Above the motor plate of a chest compression machine, something must hold the ball screw's only bearing, in 3,000 machines a year. Datum is the plate's top face, on the screw's axis. The bearing, 8 x 22 x 11 mm, has its underside at 24.2 mm and is pushed up with 750 N; a 13 mm lock nut above it is tightened from the top. Below it turns a pulley 37.4 mm wide, from 8.5 to 21.2 mm, whose belt leaves toward the motor, in -y. A guide tube of 49 mm diameter stands 7 mm out of the plate and must be in line with the bearing. The sleeve inside it, 45.4 mm wide, has to be stopped at 7.5 mm. Four tie bars below the plate, at x ±28 and y ±18 mm, take M4 screws from above. The hood's roof is at 41.5 mm, and a connector begins at x = -36 mm.

The shape is a table over a pulley, open for the belt. Milled from solid, most of a 68 x 48 x 38 mm block would become chips in every one of 3,000 pieces, so it is die-cast in A380 and machined only where it fits something.

Four posts of 9.5 mm stand over the tie bars, so each M4 screw pulls straight down through its post and carries 750 / 4 = 188 N. They hold a 4 mm table with a 30 mm boss for the bearing. A 2.5 mm lip above the bearing takes the push, and a circlip groove below keeps it in. The lip's opening is 19 mm, wide enough for a socket on the lock nut.

Two cheeks, 18 mm wide, reach down on both sides of the pulley and leave front and back open for the belt. They are bored to 49 mm for 7.5 mm, which centres the bridge on the guide tube, and the step above that bore stops the sleeve. Feet, register and bearing seat are cut in one set-up, so the two bores share an axis.

CAD program (build123d, mm):

```python
"""Bearing bridge."""

from build123d import *

DRAFT = 1  # degrees, on moulded walls
FACE_UP = 320
OVERRUN = 0.5  # the sleeve's room to rise past its drawn-in place, before the bridge stops it
SLEEVE_L = 197
BUFFER_T = 3
GUIDE_END_D = 49
GUIDE_NECK = 41
BARS = [(x, y) for x in (28, -28) for y in (18, -18)]
DECK_Z = 520
DECK_T = 6
BEARING_D, BEARING_W, BEARING_Z = 22, 11, 550.2
BRIDGE_TOP, BRIDGE_WALL, BRIDGE_BOSS, BRIDGE_BOSS_Z, BRIDGE_LIP, BRIDGE_POST = 561.5, 4, 30, 548, 2.5, 9.5
CLIP_D, CLIP_GROOVE = 23, 1.1  # DIN 472, 22 x 1
PAD_T = 3
FLANGE_T = 7
LIP_T = 3
LOW = (Align.CENTER, Align.CENTER, Align.MIN)
HIGH = (Align.CENTER, Align.CENTER, Align.MAX)


def rectangle(width, length, at=(0, 0), radius=0):
    with BuildSketch() as outline:
        with Locations(at):
            RectangleRounded(width, length, radius) if radius else Rectangle(width, length)
    return outline.sketch


def disc(d, at=(0, 0)):
    with BuildSketch() as outline:
        with Locations(at):
            Circle(d / 2)
    return outline.sketch


def drafted(outline, z0, z1, true_at, lean=DRAFT, grow=0):
    """A prism from z0 to z1 that has the outline, grown, at the height true_at, and narrows upward by lean degrees."""
    face = Face(outline.wire().offset_2d(grow, kind=Kind.INTERSECTION)) if grow else outline.face()
    prism = Solid.extrude(Pos(0, 0, z0) * face, (0, 0, z1 - z0))
    return prism.draft([side for side in prism.faces() if abs(side.normal_at().Z) < 0.5], Plane.XY.offset(true_at), lean)


FOOT_H = FLANGE_T + LIP_T
SLEEVE_UP = FACE_UP + PAD_T + FOOT_H + BUFFER_T
DECK_TOP = DECK_Z + DECK_T
REGISTER_H = SLEEVE_UP + SLEEVE_L + OVERRUN - DECK_TOP


def bridge_casting(stock=0):
    """A table on four posts, with the bearing's boss; two cheeks centre it on the guide tube, and stop the sleeve. z = 0 is the motor plate."""
    top, boss_low, boss_top = BRIDGE_TOP - DECK_TOP, BRIDGE_BOSS_Z - DECK_TOP, BEARING_Z + BEARING_W + BRIDGE_LIP - DECK_TOP
    under, (x, y) = top - BRIDGE_WALL, BARS[0]
    with BuildPart() as bridge:
        add(drafted(rectangle(GUIDE_END_D + 2, 18), -stock, under, 0, -DRAFT))
        add([drafted(disc(GUIDE_END_D - 1.6), -stock, REGISTER_H - 0.6, 0, DRAFT), drafted(disc(GUIDE_NECK + 1), 0, under, REGISTER_H, DRAFT)], mode=Mode.SUBTRACT)
        add([drafted(rectangle(2.6, 2 * y, (way * (GUIDE_END_D / 2 + 1.6), 0)), -stock, under, 0, -DRAFT) for way in (1, -1)])
        add([drafted(disc(BRIDGE_POST, point), -stock, under, 0, -DRAFT) for point in BARS])
        add(drafted(rectangle(2 * x + 12, 2 * y + 12, radius=6), under, top, under, 2))
        add([drafted(disc(BRIDGE_BOSS), boss_low, under, under, -2), drafted(disc(BRIDGE_BOSS), top, boss_top, top, 2)])
        add(drafted(disc(BEARING_D - 1.4), boss_low, boss_top - BRIDGE_LIP - 0.6, boss_low), mode=Mode.SUBTRACT)
        add(drafted(disc(BEARING_D - 3), under, boss_top, boss_top - BRIDGE_LIP, -DRAFT), mode=Mode.SUBTRACT)  # passes a socket for the lock nut
        add([lead for point in BARS for lead in (drafted(disc(4.3, point), -stock, 15, 0, 2), drafted(disc(4.3, point), top - 16, top, top, -2))], mode=Mode.SUBTRACT)  # for the drill
    return bridge.part


seat = BEARING_Z - DECK_TOP
with BuildPart() as bridge:
    add(bridge_casting())
    Cylinder(GUIDE_END_D / 2, REGISTER_H, align=LOW, mode=Mode.SUBTRACT)
    Cylinder(BEARING_D / 2, seat + BEARING_W, align=LOW, mode=Mode.SUBTRACT)
    with Locations(*BARS):
        Hole(2.25)
    with Locations((0, 0, seat)):
        Cylinder(CLIP_D / 2, CLIP_GROOVE, align=HIGH, mode=Mode.SUBTRACT)

result = bridge.part
```
